A cleaning robot's lid is a 3 mm plastic shell on two friction hinges. Each hinge needs a rib under the lid that spreads its torque.

Measured forward from the hinge axis and sideways from the hinge's middle:
- The hinge's leaf is 60 mm wide and 4 mm thick and lies 22 to 60 mm ahead. Its four M4 fixings are 20 mm to each side, 36 and 52 mm ahead.
- The lid's underside is flat up to 430 mm ahead. The hood's top lies 13 mm below it.
- The first 22 mm must stay free for the hinge's base.
- Each hinge resists closing with 3.5 N m.
- Nothing may mark the lid's outer face.
- 800 a year.

The rib has to carry 3.5 N m in 13 mm of height without a screw through the lid, so it is a shallow channel whose broad back is glued to the shell. I laser cut and bend it from 2 mm 5052 aluminium, which bends well and adds little weight to the lid.

It is 76 mm wide, so the 60 mm leaf lies flat between the bends. The legs make it 10 mm high, which leaves almost 3 mm above the hood. They raise the stiffness about 17 times over a flat strip, and the bending stress is 3500 × 8.1/882 = 32 MPa.

It runs from 24 to 422 mm ahead of the axis, nearly the whole flat, so the glue sees little peel. Four 4 mm holes take flush studs for the leaf.

CAD program (CadQuery, mm):

```python
"""Lid rib. Bonded under the lid, it carries a hinge's torque.
Origin on its back, in line with the hinge's middle and 272 ahead of the hinge axis; -y is forward, z is up."""

import cadquery as cq

THIN = 2
HINGE = (272, 502)  # the hinge axis: its y, and its height above the floor, which isn't used here
LEAF_STUDS = [(u, v) for u in (-20, 20) for v in (-36, -52)]
RIB = (76, 10)
RIB_Y = (-150, 248)


def bar(width, height, radius):
    """A bar as long as the rib, standing on the rib's lower edge, with its top edges rounded."""
    return (
        cq.Workplane("XY", origin=(0, RIB_Y[0], -RIB[1]))
        .box(width, RIB_Y[1] - RIB_Y[0], height, centered=(True, False, False))
        .edges("|Y and >Z")
        .fillet(radius)
    )


# inside radii of one thickness
rib = bar(RIB[0], RIB[1], 2 * THIN).cut(bar(RIB[0] - 2 * THIN, RIB[1] - THIN, THIN))

result = (
    rib.copyWorkplane(cq.Workplane("XY"))
    .pushPoints([(u, HINGE[0] + v) for u, v in LEAF_STUDS])
    .hole(4, THIN)
)
```
